Joins a ball nut to four guide blocks and carries a load table. x from its middle, y from centre, z from the bed.

- Blocks: 27 wide, tops z 33, centres x ±24.7, y ±34, M3 on 20 × 20.
- Nut: axis z 31, body 28 × 47, flange on the face x 48, M5 on a 38 circle at 45°; grease port on that circle, 22.5° above +y.
- Table on z 49: M5 at x ±21, y ±28; 4 mm pins at x 7, y ±28.
- Strip ramps: M3 at x ±38.5, y ±30.
- Buffers, 14 mm: meet x ±48 at y ±36.5, z 39.5; 3.6 kN per end.
- Side +y: M4 grease nipples at x −8 and 43, z 37.5; 6 mm magnet at x −24.7, z 37.
- Guide grease leaves through 3.5 mm holes at x 0, y ±34, under z 33.
- Walls: y ±49; ±51.5 above z 33.3; ±44.8 above z 41.8; ±36 above z 48.5. Floor z 6.

Peak thrust 2,030 N. 400 yearly.

Nut, blocks and table must agree in one piece, so it is milled from solid 6061-T6, with both block seats and the shoulder cut in one set-up.

A boss hangs between the blocks to z 12. Its +y face, at 20.5, locates one rail's blocks; the other side has 0.3 mm of play so that the two rails do not fight. The nut's bore is 28.5 mm, so the nut can centre itself on the screw before it is tightened. That leaves 4.75 mm of metal below the bore and 3.75 mm above, or 2.25 mm under the grease channel.

Wings 8 mm thick lie on the blocks, with the M3 heads sunk to z 38. Out to y ±43.5 the wings rise to z 47, so the buffers meet solid metal. A neck 70 mm wide passes the slot with 1 mm a side.

One nipple feeds the nut through the end face, past an O-ring seat. The other feeds a channel 1.5 mm deep in the top, closed by the table, which is set on anaerobic flange sealant round the channel, since a dry joint would leak under the grease gun. It forks at the middle, so both rails have equal paths.

The model, in FreeCAD:

```python
"""Carriage. The nut holder: its wings lie on the blocks, and its neck rises through the body's opening."""

import math
import FreeCAD as App
import Part
from FreeCAD import Vector

AXIS_Z = 31
PITCH = {2: 0.4, 3: 0.5, 4: 0.7, 5: 0.8, 6: 1}
CLEAR = {2: 2.4, 3: 3.4, 4: 4.5, 5: 5.5}
COUNTERBORE = {3: (6, 3.3), 4: (8, 4.3), 5: (9.5, 5.3)}
RUN_OUT = 2  # pitches of drilled hole under a blind thread
LEAD_IN = 0.5
PIN_TIGHT_D = 3.98
PIN_DEEP = 6
REAM_STOCK = 0.2
SEAT_Z = 20
RAIL_Y = 34
BLOCK_L = 45.4
BLOCK_W = 27
BLOCK_H = 13
BLOCK_HOLES = 20
BLOCK_GAP = 4
BLOCK_X = (BLOCK_L + BLOCK_GAP) / 2
NUT_D = 28
NUT_PCD = 38
NUT_THREAD = 12
CARRIAGE_L, BOSS_LOW, BOSS_EDGE, WING_W, WING_TOP, NECK_W, NECK_TOP, SCREW_WAY_D, BLOCK_SCREW_Z = 96, 12, 1, 95, 41, 70, 49, 20, 38
STRIKE_W, STRIKE_TOP = 87, 47  # the part of the wings whose ends meet the buffers
NUT_SEAT_D, NUT_SEAT_L = NUT_D + 0.5, 49  # the nut floats until it is tightened, with the carriage run up to the fixed bearing
WING_Z, BOSS_Y, BOSS_PLAY = SEAT_Z + BLOCK_H, RAIL_Y - BLOCK_W / 2, 0.3
TABLE_SCREW_X = 21
TABLE_SCREW_Y = 28
TABLE_PIN_X = 7
RAMP_SCREW_X = 38.5
RAMP_SCREW_Y = 30
RAMP_THREAD = 8.5
NIPPLE_D = 4
NIPPLE_THREAD = 5.5
NIPPLE_Z = 37.5
GUIDE_NIPPLE_X = -8
NUT_NIPPLE_X = 43
GREASE_D, GREASE_ANGLE, FEED_Y, CHANNEL_DEEP = 2, 22.5, 32.5, 1.5
O_RING_SEAT = (6.3, 1.15)
FEEDER_SEAT = (3.5, 6)
TRIP_D = 6
TRIP_DEEP = 5
TRIP_Z = 37
TRIP_GLUE = 0.1


def both(value):
    return (-value, value)


def grid(us, vs):
    return [(u, v) for u in us for v in vs]


def ring(diameter, angles, centre=(0, 0)):
    return [(centre[0] + diameter / 2 * math.cos(math.radians(a)), centre[1] + diameter / 2 * math.sin(math.radians(a))) for a in angles]


DIAGONALS = (45, 135, 225, 315)
NUT_HOLES = ring(NUT_PCD, DIAGONALS, (0, AXIS_Z))
BLOCKS = grid(both(BLOCK_X), both(RAIL_Y))
BLOCK_SCREWS = [(x + u, y + v) for x, y in BLOCKS for u, v in grid(both(BLOCK_HOLES / 2), both(BLOCK_HOLES / 2))]
TABLE_SCREWS, TABLE_PINS = grid(both(TABLE_SCREW_X), both(TABLE_SCREW_Y)), grid([TABLE_PIN_X], both(TABLE_SCREW_Y))
RAMP_SCREWS = grid(both(RAMP_SCREW_X), both(RAMP_SCREW_Y))
NIPPLES, TRIP = grid((GUIDE_NIPPLE_X, NUT_NIPPLE_X), [NIPPLE_Z]), [(-BLOCK_X, TRIP_Z)]
NUT_PORT, FEEDERS = ring(NUT_PCD, [GREASE_ANGLE], (0, AXIS_Z)), grid([0], both(RAIL_Y))
FEEDS = [(GUIDE_NIPPLE_X, FEED_Y), *grid([0], both(FEED_Y))]


def on_top(points, z, way=1):
    """Places (x, y) on a level face that looks up (1) or down (-1)."""
    return [(Vector(x, y, z), Vector(0, 0, -way)) for x, y in points]


def on_end(points, x, way):
    """Places (y, z) on a face that looks along x."""
    return [(Vector(x, y, z), Vector(-way, 0, 0)) for y, z in points]


def on_side(points, y, way):
    """Places (x, z) on a face that looks along y."""
    return [(Vector(x, y, z), Vector(0, -way, 0)) for x, z in points]


def hole(body, places, d, depth, lead_in=0):
    """Each place is a point on the face and the direction into the part."""
    for point, inward in places:
        body = body.cut(Part.makeCylinder(d / 2, depth, point, inward))
        if lead_in:
            body = body.cut(Part.makeCone(d / 2 + lead_in, d / 2, lead_in, point, inward))
    return body


def tapped(body, places, size, depth):
    """A blind thread with its drilled run-out."""
    body = hole(body, places, size, depth)
    return hole(body, places, size - PITCH[size], depth + RUN_OUT * PITCH[size])


def reamed(body, places, d, depth):
    """A blind H7 hole with its pilot."""
    body = hole(body, places, d, depth, LEAD_IN)
    return hole(body, places, round(d, 1) - REAM_STOCK, depth + 1)


def counterbored(body, places, size, depth, sunk=None):
    body = hole(body, places, CLEAR[size], depth)
    return hole(body, places, COUNTERBORE[size][0], sunk or COUNTERBORE[size][1])


def mirrored(half):
    return half + [(-u, v) for u, v in reversed(half)]


NIPPLE_WAYS = [round(WING_W / 2 - y + GREASE_D / 2) for y in (FEED_Y, NUT_PORT[0][0])]
FEED_DEEP, NUT_PORT_DEEP = NECK_TOP - NIPPLE_Z + GREASE_D / 2, CARRIAGE_L / 2 - NUT_NIPPLE_X

upper = [(WING_W / 2, WING_Z), (WING_W / 2, WING_TOP), (STRIKE_W / 2, WING_TOP), (STRIKE_W / 2, STRIKE_TOP), (NECK_W / 2, STRIKE_TOP), (NECK_W / 2, NECK_TOP)]
section = [(BOSS_Y, BOSS_LOW), (BOSS_Y, WING_Z), *mirrored(upper), (BOSS_PLAY - BOSS_Y, WING_Z), (BOSS_PLAY - BOSS_Y, BOSS_LOW)]
profile = Part.makePolygon([Vector(-CARRIAGE_L / 2, y, z) for y, z in section + section[:1]])
carriage = Part.Face(profile).extrude(Vector(CARRIAGE_L, 0, 0))
boss_edges = [e for e in carriage.Edges if e.BoundBox.ZMax < BOSS_LOW + 0.1 and e.BoundBox.XLength > 1]
carriage = carriage.makeChamfer(BOSS_EDGE, boss_edges)

carriage = hole(carriage, on_end([(0, AXIS_Z)], CARRIAGE_L / 2, 1), NUT_SEAT_D, NUT_SEAT_L, LEAD_IN)
carriage = hole(carriage, on_end([(0, AXIS_Z)], CARRIAGE_L / 2, 1), SCREW_WAY_D, CARRIAGE_L)
carriage = tapped(carriage, on_end(NUT_HOLES, CARRIAGE_L / 2, 1), 5, NUT_THREAD)
carriage = counterbored(carriage, on_top(BLOCK_SCREWS, NECK_TOP), 3, NECK_TOP - WING_Z, NECK_TOP - BLOCK_SCREW_Z)
carriage = hole(carriage, on_top(TABLE_SCREWS, NECK_TOP), 5, NECK_TOP - WING_Z)
carriage = reamed(carriage, on_top(TABLE_PINS, NECK_TOP), PIN_TIGHT_D, PIN_DEEP)
carriage = tapped(carriage, on_top(RAMP_SCREWS, NECK_TOP), 3, RAMP_THREAD)
carriage = hole(carriage, on_side(TRIP, WING_W / 2, 1), TRIP_D + TRIP_GLUE, TRIP_DEEP)
for place, depth in zip(on_side(NIPPLES, WING_W / 2, 1), NIPPLE_WAYS):
    carriage = hole(carriage, [place], NIPPLE_D, NIPPLE_THREAD)
    carriage = hole(carriage, [place], NIPPLE_D - PITCH[NIPPLE_D], depth)
# One nipple feeds the nut through the end face.
carriage = hole(carriage, on_end(NUT_PORT, CARRIAGE_L / 2, 1), *O_RING_SEAT)
carriage = hole(carriage, on_end(NUT_PORT, CARRIAGE_L / 2, 1), GREASE_D, NUT_PORT_DEEP)
# The other feeds a channel under the table, which forks in the middle, so that both rails get the same.
carriage = hole(carriage, on_top(FEEDS, NECK_TOP), GREASE_D, FEED_DEEP)
r = GREASE_D / 2
channel = [
    (GUIDE_NIPPLE_X, -r),
    (-r, -r),
    (-r, -FEED_Y),
    (r, -FEED_Y),
    (r, FEED_Y),
    (-r, FEED_Y),
    (-r, r),
    (GUIDE_NIPPLE_X + r, r),
    (GUIDE_NIPPLE_X + r, FEED_Y),
    (GUIDE_NIPPLE_X - r, FEED_Y),
    (GUIDE_NIPPLE_X - r, 0),
]  # its ends lie in the feed holes, which round them
corners = [Vector(x, y, NECK_TOP) for x, y in channel]
bend = Vector(GUIDE_NIPPLE_X - r * math.sqrt(0.5), -r * math.sqrt(0.5), NECK_TOP)
channel_wire = Part.Wire([*Part.makePolygon(corners).Edges, Part.Arc(corners[-1], bend, corners[0]).toShape()])
carriage = carriage.cut(Part.Face(channel_wire).extrude(Vector(0, 0, -CHANNEL_DEEP)))
carriage = reamed(carriage, on_top(FEEDERS, WING_Z, -1), *FEEDER_SEAT)

result = carriage
Part.show(result)
```
